The grips of a pump handle are hollow and open at the ends. We need a closure that keeps sand out and feels smooth under the edge of the palm. There are two per pump, so 100,000 a year.

Measure from the grip's end face. The bore is 26 mm there and narrows by 0.6° per side going in. It is clear for well over 30 mm. The end face is 31 mm across. In the grip's wall, which is 2.5 mm thick, there is one window, 3.3 mm along the grip and 4.3 mm round it, centred 7.75 mm in.

The part goes in by hand with one push and must not work loose when the hand rubs or knocks it. The handle is used wet and left in the sun. The whole handle is limited to 250 mm in width and measures 220 mm over the bare grips.

One push, no tools and no loosening suggest a friction fit backed by a snap. I mould the plug in polypropylene, which is tough and lets a small hook spring past the bore's edge. It must be a black, UV-stabilised grade, as plain polypropylene turns brittle in the sun.

The skirt is 10 mm long and 26.08 mm across under the head, a slight press fit. It tapers with the bore and has a 0.4 mm lead-in at its end. It is hollow, with a wall of up to 2 mm, so it can give a little.

The hook is 3.5 mm wide and stands 0.57 mm proud of the tapered skirt. A ramp leads it in, and its square face sits 6.5 mm from the end face, 0.4 mm inside the window's near edge. Friction takes up that play, and the hook stops the plug if friction fails.

The head is 30 mm across, just inside the grip's edge, and domed to 2 mm. Left sharp, its rim would end in a nearly square corner 1 mm above the end face, and the palm would feel it. So I round that corner to a radius of 0.8 mm, which leaves the lowest 0.3 mm of the rim straight. Two plugs bring the handle to 224 mm.

The part in CadQuery (millimetres):

```python
"""Grip plug."""

import cadquery as cq
from math import radians, sqrt, tan

DRAFT = 0.6
TIGHT = 0.08  # interference of the skirt in the bore, on the diameter
PLUG_D, PLUG_H = 30, 2
RIM_R = 0.8  # rounds the head's rim, which the palm feels
GRIP_BORE, PLUG_L = 26, 10
HOOK_AT, HOOK_L, HOOK_W, HOOK_H = 6.5, 2.5, 3.5, 0.5


def lean(length):
    """What the draft takes off a side over this length."""
    return length * tan(radians(DRAFT))


r = (GRIP_BORE + TIGHT) / 2
corner = (r - 2, -0.3)
dome_r = ((PLUG_D / 2) ** 2 + (PLUG_H - 1) ** 2) / (2 * (PLUG_H - 1))
dome_mid = (PLUG_D / 4, PLUG_H - dome_r + sqrt(dome_r**2 - (PLUG_D / 4) ** 2))

plug = (
    cq.Workplane("XZ")  # hollow skirt
    .moveTo(0, -0.3)
    .lineTo(*corner)
    .lineTo(r - 1.7, -PLUG_L)
    .lineTo(r - 0.5, -PLUG_L)
    .lineTo(r - lean(PLUG_L - 1), 1 - PLUG_L)
    .lineTo(r, 0)
    .lineTo(PLUG_D / 2, 0)
    .lineTo(PLUG_D / 2, 1)
    .threePointArc(dome_mid, (0, PLUG_H))
    .close()
    .revolve(360, (0, 0, 0), (0, 1, 0))
    .edges("%CIRCLE")
    .edges(cq.selectors.NearestToPointSelector((0, 0, corner[1])))
    .fillet(1)
    .edges("%CIRCLE")
    .edges(cq.selectors.NearestToPointSelector((0, 0, 1)))  # where rim and dome meet
    .fillet(RIM_R)
)
hook = (
    cq.Workplane("XZ")  # hook
    .center(r, -HOOK_AT)
    .polyline([(-1, 0), (-1, -HOOK_L), (-0.3, -HOOK_L), (HOOK_H, -0.5), (HOOK_H, 0)])
    .close()
    .extrude(HOOK_W / 2, both=True)
)

result = plug.union(hook)
```
